- Board behind a radio's front panel that carries loudspeaker, cloth, grille bars and tuning indicator. It goes in as a finished unit, 20,000 a year.
- Datum: cabinet centre line and table level (x, z).
- Loudspeaker at (-91, 181): 1.4 kg, 180 across, cone 152, four M4 bolts on a 168 circle at 45°.
- Indicator at (0, 250): frame spigot 37.7 from the front; bracket behind on M4 bolts at (±14, 287).
- Five bars, 4 mm, with legs at x -193 and 11, z 165 to 197 in steps of 8.
- Fixed from the rear by 3.5 mm screws at (-190, 86), (-190, 274), (20, 81), (32, 286).
- Room: x -204 to 48, z from 70 up to an arch of radius 1392 with its apex at 302. Keep 82 away from the dial's centre (104, 180).
- Cloth lies over the front, so nothing may stand proud there. Shocks reach 15 g.

The board has to be stiff, flat and easy to cut to an odd outline: 9 mm plywood, routed from one side and painted black so that no pale wood shows through the cloth.

It spans x -202 to 43 and starts at z 72. Its top follows the arch 3 mm below it, and a bay of radius 86 clears the dial.

The sound hole is 146, a little under the cone, so its edge covers the cone's surround. Between it and the 38 mm indicator hole 22 mm of wood remain.

All six bolts enter from the front in 90° countersinks 9 wide, so their heads lie flush under the cloth. The bars' legs go into 4.3 mm holes; the closest is almost 5 mm from the bay's edge. The four fixing holes are 4.5 for 3.5 mm screws, which lets the board shift 0.5 mm any way before it is tightened.

The part in CadQuery (millimetres):

```python
"""Baffle, drawn lying on its back: the brief's x and z are x and y here, the rear is at z = 0 and the front at z = 9."""

from math import cos, radians, sin
import cadquery as cq

HEIGHT = 310
TOP_R = 1400
RIM_PROUD = 2
SHELL_T = 6
PLY = 9
SLIP = 0.3
WALL = RIM_PROUD + SHELL_T
SINK_4 = 9
CLEAR_4 = 4.5
SPEAKER = (-91, 181)
BAR_D = 4
BAR_PITCH = 8
BAR_Z = [BAR_PITCH * i for i in range(-2, 3)]
BAR_SPAN = 204
BAFFLE_X = (-202, 43)
BAFFLE_Z = 72
BAFFLE_BAY_R = 86
SOUND_HOLE = 146
BAFFLE_SCREWS = [(-190, 86), (-190, 274), (20, 81), (32, 286)]
SPEAKER_PCD = 168
EYE = (0, 250)
EYE_SPIGOT = 38
BRACKET_SCREWS = [(-14, 37), (14, 37)]
DIAL = (104, 180)


def polar(radius, angle, centre=(0, 0)):
    return centre[0] + radius * cos(radians(angle)), centre[1] + radius * sin(radians(angle))


def around(centre, points):
    return [(centre[0] + x, centre[1] + y) for x, y in points]


SPEAKER_SCREWS = [polar(SPEAKER_PCD / 2, a) for a in range(45, 360, 90)]
BAR_HOLES = around(SPEAKER, [(side * BAR_SPAN / 2, z) for side in (-1, 1) for z in BAR_Z])
BAFFLE_BOLTS = around(SPEAKER, SPEAKER_SCREWS) + around(EYE, BRACKET_SCREWS)


top_disc = (
    cq.Workplane("XY")
    .moveTo(0, HEIGHT - TOP_R)
    .circle(TOP_R - WALL - 3)
    .extrude(PLY)
)
dial_bay = cq.Workplane("XY").moveTo(*DIAL).circle(BAFFLE_BAY_R).extrude(PLY)

baffle = (
    cq.Workplane("XY")
    .moveTo(BAFFLE_X[0], BAFFLE_Z)
    .rect(BAFFLE_X[1] - BAFFLE_X[0], HEIGHT, centered=False)
    .extrude(PLY)
    .intersect(top_disc)
    .cut(dial_bay)
    .edges("|Z")
    .fillet(5)
)

baffle = (
    baffle.faces(">Z")
    .workplane(origin=(0, 0, 0))
    .tag("front")
    .pushPoints([SPEAKER])
    .hole(SOUND_HOLE)
    .workplaneFromTagged("front")
    .pushPoints([EYE])
    .hole(EYE_SPIGOT)
    .workplaneFromTagged("front")
    .pushPoints(BAR_HOLES)
    .hole(BAR_D + SLIP)
    .workplaneFromTagged("front")
    .pushPoints(BAFFLE_SCREWS)
    .hole(CLEAR_4)
    .workplaneFromTagged("front")
    .pushPoints(BAFFLE_BOLTS)
    .cskHole(CLEAR_4, SINK_4, 90)
)

result = baffle
```
